On top of a gripper, between its two jaws, an opening shows the wedge that drives them. A cover keeps chips and fingers out. It carries no working load.

From the centre of the housing's top face:
- Opening to cover: a 15 mm wide slot along the jaws, crossed by a groove 5 mm wide and 34 mm long.
- Jaw pads: 33.3 mm apart when closed, standing 2 mm above the top face. The cover must touch neither the pads nor a flat finger that lies across them.
- Threads: four M3 at ±10.5 mm along the jaws and ±12.5 mm across.
- Screws: countersunk, head 5.6 mm, not to stand proud.
- Dry indoor air with some grease.
- 800 a year, removable for cleaning.

A flat plate is enough, so it is cut by laser from 304 sheet, then drilled and countersunk in a jig. No forming tool is needed.

The length of 32 mm leaves 0.65 mm to each closed jaw pad. The width of 35 mm laps the 34 mm groove by 0.5 mm at each end.

Thickness has two limits. The pads stand 2 mm high, so 1.5 mm keeps the cover 0.5 mm below a finger. The screw heads must also sink into it whole. A standard M3 head is up to 1.65 mm high, and its cone from 5.6 to 3 mm takes only 1.3 mm of that, so in countersinks of 5.6 mm a rim of up to 0.35 mm would stay above the cover. The countersinks are therefore 6.3 mm wide at the top. Over 3.6 mm holes they take 1.35 mm and leave 0.15 mm of straight hole, and the 4 mm mouths of the housing's threads clear the tips of the cones. The corners are rounded to 1.2 mm.

The part in CadQuery (millimetres):

```python
"""Cover."""

import cadquery as cq

COVER_LENGTH, COVER_WIDTH, COVER_THICK, COVER_CORNER = 32, 35, 1.5, 1.2
COVER_SCREW_X, COVER_SCREW_Y, COVER_HOLE, COVER_SEAT = 10.5, 12.5, 3.6, 6.3  # the seat is wider than the 5.6 head, to sink its rim too

cover = (
    cq.Workplane("XY")
    .box(COVER_LENGTH, COVER_WIDTH, COVER_THICK, centered=(True, True, False))
    .edges("|Z")
    .fillet(COVER_CORNER)
    .faces(">Z")
    .workplane(origin=(0, 0, COVER_THICK))
    .rarray(2 * COVER_SCREW_X, 2 * COVER_SCREW_Y, 2, 2)
    .cskHole(COVER_HOLE, COVER_SEAT, 90)
)

result = cover
```
